- Floor of a switchgear compartment. Hoses and valves lie below, and no splash may come up past it.
- x from the middle, y from the chassis front; its underside is at z 762.
- Side walls' inner faces at x ±154; front wall's inner face at y 641; rear partition's front face at y 1440. All are 1 mm stainless.
- The front wall has flanges that lie along the side walls to y 655, just above the floor.
- Two gasketed connector housings are fitted from below at x −110, y 1100 and 1250. Each needs a 35 × 112 opening and four M4 screws at 32 × 130.
- An M5 earth point at x −60, y 1400.
- It carries the connectors and the pull of their cables, not the switchgear.
- 40 a year.

Splash from below decides most of this part. It is one sheet of 1 mm 304 that fills the compartment, 308 × 799 mm, with no openings but those for the connectors and the earth point, and small bend reliefs that are sealed.

Both long sides are folded up 15 mm. These flanges lie on the walls, where they are spot welded and sealed, and they stiffen the floor against cable pull. They begin at y 659, clear of the front wall's own flanges.

At each end two 30 mm tabs, at x ±80, go through slots in the front wall and the partition. They hold the floor at its height while it is welded, with no jig. The ends have no flanges and only butt on the front wall and the partition, so after welding a bead of sealant must run along both end edges, from wall to wall, and round the tabs in their slots. At each corner it must run on along the side wall to the flange, which at the front is 18 mm away; up to there the floor only butts on the side wall too. Without it splash comes up there.

The connector screws and the earth screw go into pressed-in nuts, in 5.4 and 6.4 mm holes. One-millimetre sheet is too thin to tap, and a fitter below cannot hold a nut above.

The model, in build123d:

```python
"""Shelf. x and y are the brief's; z starts at the underside, which is the brief's z 762."""

from build123d import *

SIDES = (-1, 1)
CLINCH_HOLE = 6.4
SMALL_CLINCH_HOLE = 5.4
SKIN_T = 1
LAP = 15
CABINET_Y = (640, 1890)
UPPER_HALF = 155
PARTITION_Y = 1440
SHELF_TABS, TAB_W = (-80, 80), 30
SHELF_EARTH = (-60, 1400)
ENTRY_X = -110
PLUG_Y = (1100, 1250)
SOCKET_CUT = (35, 112)
SOCKET_HOLES = (32, 130)
SOCKET_SCREWS = [(ENTRY_X + s * SOCKET_HOLES[0] / 2, y + k * SOCKET_HOLES[1] / 2) for y in PLUG_Y for s in SIDES for k in SIDES]


def front_plane(y):
    """Sketches on it have x and z, and are extruded toward the front."""
    return Plane.XZ.offset(-y)


def span(u0, u1, v0, v1, radius=0, mode=Mode.ADD):
    """A rectangle between two pairs of limits, in the open sketch."""
    with Locations(((u0 + u1) / 2, (v0 + v1) / 2)):
        if radius:
            RectangleRounded(abs(u1 - u0), abs(v1 - v0), radius, mode=mode)
        else:
            Rectangle(abs(u1 - u0), abs(v1 - v0), mode=mode)


def pierce(d, points):
    """Round holes in the open sketch."""
    with Locations(*points):
        Circle(d / 2, mode=Mode.SUBTRACT)


def outline(*corners):
    """A polygon; a third number rounds that corner."""
    with BuildSketch() as shape:
        Polygon(*[c[:2] for c in corners], align=None)
        for c in corners:
            if len(c) == 3:
                fillet(shape.vertices().sort_by_distance((c[0], c[1], 0))[0], c[2])
    return shape.sketch


def folded(t, *points):
    """The section of a sheet that lies to the left of the line through the points, bent at a radius of one thickness."""
    line = [Vector(p) for p in points]
    ways = [(b - a).normalized() for a, b in zip(line, line[1:])]
    lefts = [Vector(-w.Y, w.X) for w in ways]
    far = [p + (a + b) * (t / (1 + a.dot(b))) for p, a, b in zip(line, [lefts[0], *lefts], [*lefts, lefts[-1]])]
    turns = [a.cross(b).Z > 0 for a, b in zip(ways, ways[1:])]
    near = [(p.X, p.Y, 2 * t if left else t) for p, left in zip(line[1:], turns)]
    back = [(p.X, p.Y, t if left else 2 * t) for p, left in zip(far[1:], turns)]
    return outline(points[0], *near, points[-1], (far[-1].X, far[-1].Y), *back[::-1], (far[0].X, far[0].Y))


INNER_HALF = UPPER_HALF - SKIN_T

t, front = SKIN_T, CABINET_Y[0] + SKIN_T
start, end = front + LAP + 3, PARTITION_Y - 3
with BuildPart() as shelf:
    with BuildSketch():
        span(-INNER_HALF, INNER_HALF, front, PARTITION_Y)
        for s, x in zip(SIDES, SHELF_TABS):
            span(x - TAB_W / 2, x + TAB_W / 2, front - 4, PARTITION_Y + 4, 1)
            span(s * (INNER_HALF - 3 * t), s * INNER_HALF, start - t, PARTITION_Y, mode=Mode.SUBTRACT)
        with Locations(*[(ENTRY_X, y) for y in PLUG_Y]):
            RectangleRounded(*SOCKET_CUT, 2, mode=Mode.SUBTRACT)
        pierce(SMALL_CLINCH_HOLE, SOCKET_SCREWS)
        pierce(CLINCH_HOLE, [SHELF_EARTH])
    extrude(amount=t)
    with BuildSketch(front_plane(end)):
        add(folded(t, (INNER_HALF - 3 * t, 0), (INNER_HALF, 0), (INNER_HALF, LAP)))
        mirror(about=Plane.YZ)
    extrude(amount=end - start)

result = shelf.part
```
